- Holds back shot that flies high out of a blast chamber, just behind its exit. Other curtains further on close the rest of the way.
- Datum: top edge of the bar that it hangs on, at mid-width.
- Bar: 10 mm thick, 80 mm deep, on edge. Eight pegs stand up from it, each 30 mm wide and 20 mm high, 300 mm apart and centred.
- Side walls 1,194 mm either side. Chamber opening 2,200 mm wide, its top 220 mm below the datum. The plate round it stands 34 mm upstream of the bar's middle.
- Ceiling 34 mm above the datum; the curtain is lifted over the pegs beneath it.
- Work up to 389 mm below the datum passes underneath and drags the curtain along with it.
- A turning screw lies downstream, its nearest edge 854 mm from the bar's middle. Nothing loose may reach it.
- Stray steel shot, dust, room temperature.
- 20 a year.

The screw settles the length. The slit strips are 750 mm long. Drawn out flat from the downstream layer, 20 mm behind the bar's middle, they end 84 mm short of it. But nothing holds the unslit head down. If the highest work lifts it too, the hem reaches √(890² − 389²) + 20 = 820 mm, and still ends 34 mm short of the screw. Strips of 800 mm would clear the screw only while the head hangs plumb. With the head lifted, their hem would reach √(940² − 389²) + 20 = 876 mm, 22 mm past the screw's nearest edge.

Natural rubber, 6 mm thick, gives under shot instead of wearing like a hard sheet. One piece is cut and slit flat, then creased over the bar, so it hangs as two layers 28 mm apart. The strips are 77 mm apart, and the slits of one layer lie behind the middle of the other's strips.

The top 140 mm is left whole to hold the strips together, and ends 80 mm above the opening. At 2,310 mm wide, the curtain laps the opening by 55 mm each side and clears the walls by 39. Eight slots of 12 × 36 mm hook over the pegs, so it can't be pulled off sideways and changes without tools.

The model, in FreeCAD:

```python
"""Short curtain."""

from math import ceil

import FreeCAD as App
import Part
from FreeCAD import Vector

CURTAIN_T, CURTAIN_STRIP, CURTAIN_SLIT, CURTAIN_STRIPS = 6, 77, 3, 30
HANGER, HANGER_Z, CURTAIN_FOLD, CURTAIN_HEAD = (80, 10), 2260, 14, 140  # half the room between the layers; the unslit head
PEG_W = 30
PEGS_Y = range(-1050, 1051, 300)
SHORT_CURTAIN_HEM = 1370  # it ends before the screw even with the head lifted
SIDES = (-1, 1)

hem = SHORT_CURTAIN_HEM

gap, low, half = CURTAIN_FOLD, hem - HANGER_Z, CURTAIN_STRIP * CURTAIN_STRIPS / 2


def hood(x, top, r):
    """A block from the hem up to top, x to each side, with its two long top edges rounded."""
    block = Part.makeBox(2 * x, 2 * half, top - low, Vector(-x, -half, low))
    edges = [e for e in block.Edges
             if abs(e.CenterOfMass.z - top) < 1e-6 and abs(abs(e.CenterOfMass.x) - x) < 1e-6]
    return block.makeFillet(r, edges)


part = hood(gap + CURTAIN_T, CURTAIN_T, 2 * CURTAIN_T).cut(hood(gap, 0, CURTAIN_T))

cuts = []
for layer, first in zip(SIDES, (0.5, 1)):
    slits = [(first + k) * CURTAIN_STRIP - half for k in range(ceil(CURTAIN_STRIPS - first))]
    for y in slits:
        corner = Vector(min(0, 2 * layer * gap), y - CURTAIN_SLIT / 2, low)
        cuts.append(Part.makeBox(2 * gap, CURTAIN_SLIT, -CURTAIN_HEAD - low, corner))
for y in PEGS_Y:
    corner = Vector(-HANGER[1] / 2 - 1, y - PEG_W / 2 - 3, 0)
    cuts.append(Part.makeBox(HANGER[1] + 2, PEG_W + 6, CURTAIN_T, corner))

result = part.cut(cuts).removeSplitter()
Part.show(result)
```
